- Back cover and half the handle of a pocket feeler gauge; 20,000 a year.
- Datum: pivot axis, X along the handle. Nine leaves lie on the inner face, 12.7 mm wide with round ends, from X = -6.35 to 70.65.
- Pivot stud at X = 0: 9 mm head against the outer face, then a hexagonal neck 5.4 mm across flats, 1.16 mm long, corners rounded 0.5 mm, in a metal that spreads cold. A 4.6 mm shank follows. The stud must not turn or push back, and its neck must end below the inner face.
- A 2 mm rivet at X = 75.8 passes through a 6.35 mm spacer on the inner face.
- A fingertip must push the folded leaves' edges in by 3 mm, near the pivot but clear of a 16 mm nut on its axis.
- Loads: 380 N clamp at the pivot, 0.13 N m from the stud.
- Oil, sweat, pocket wear. Handle within 100 x 18 mm.

The plate has to cover the leaves, hold the stud and leave room for a finger. It is blanked from hard-rolled 301 stainless, 0.91 mm thick, then tumbled and passivated. At 86 x 12.7 mm with round ends, it matches the leaves' width and runs 3.85 mm past the rivet's centre.

The hexagonal hole is 5.6 mm across flats, so the neck drops in with 0.2 mm of play. A 90-degree countersink, 6.6 mm across on the inner face, takes the metal that is spread. It cuts 0.5 mm deep at the middle of each flat and leaves 0.41 mm of straight hexagon there, more at the corners, to resist turning.

The finger notch is 3.4 mm deep and centred at X = 19. Its mouth starts at X = 9.2, just clear of the nut's 8 mm radius, and is blended at 3 mm. The rivet hole is 2.1 mm. The outer rim is rounded 0.3 mm for the hand and pocket.

The part in CadQuery (millimetres):

```python
"""Rear plate."""

import math

import cadquery as cq

WIDTH = 12.7  # the case takes the full width of the leaves
PIVOT_HOLE = 4.8
CASE_LENGTH = 86
PLATE_T = 0.91  # hard-rolled strip, which springs back when the case is pinched or spread
EDGE_R = 0.3  # tumbled edges, drawn on the outer face only
NOTCH_X = 19
NOTCH_R = 12.7
NOTCH_DEPTH = 3.4
NOTCH_BLEND = 3
RIVET_X = 75.8
RIVET_HOLE = 2.1
PLAY = 0.2  # of the shank, and of the neck until it is staked, in their punched holes
KEY_AF = 5.6  # hexagon hole that keys the stud's neck in the rear plate
KEY_R = 0.5
SINK_D = 6.6  # countersink on the rear plate's inner face, into which the neck is spread
SHANK_D = PIVOT_HOLE - PLAY


def case_blank():
    """The plate before its rim is rounded and its hexagon cut: round ends, finger notch and rivet hole."""
    notch = (
        cq.Workplane("XY")
        .moveTo(NOTCH_X, NOTCH_DEPTH - WIDTH / 2 - NOTCH_R)
        .circle(NOTCH_R)
        .extrude(PLATE_T)
    )
    mouth = cq.selectors.BoxSelector(
        (NOTCH_X - NOTCH_R, -WIDTH, -PLATE_T), (NOTCH_X + NOTCH_R, 0, 2 * PLATE_T)
    )
    return (
        cq.Workplane("XY")
        .center((CASE_LENGTH - WIDTH) / 2, 0)
        .slot2D(CASE_LENGTH, WIDTH)
        .extrude(PLATE_T)
        .cut(notch)
        .edges("|Z")
        .edges(mouth)
        .fillet(NOTCH_BLEND)
        .faces(">Z")
        .workplane(origin=(RIVET_X, 0, 0))
        .hole(RIVET_HOLE)
    )


def key(across_flats):
    return (
        cq.Workplane("XY")
        .polygon(6, across_flats / math.cos(math.radians(30)))
        .extrude(PLATE_T)
        .edges("|Z")
        .fillet(KEY_R)
    )


plate = case_blank()
rim = plate.faces("<Z").val().outerWire().Edges()
plate = plate.newObject(rim).fillet(EDGE_R)

result = (
    plate.cut(key(KEY_AF))
    .faces(">Z")
    .workplane(origin=(0, 0, 0))
    .cskHole(SHANK_D, SINK_D, 90)
)
```
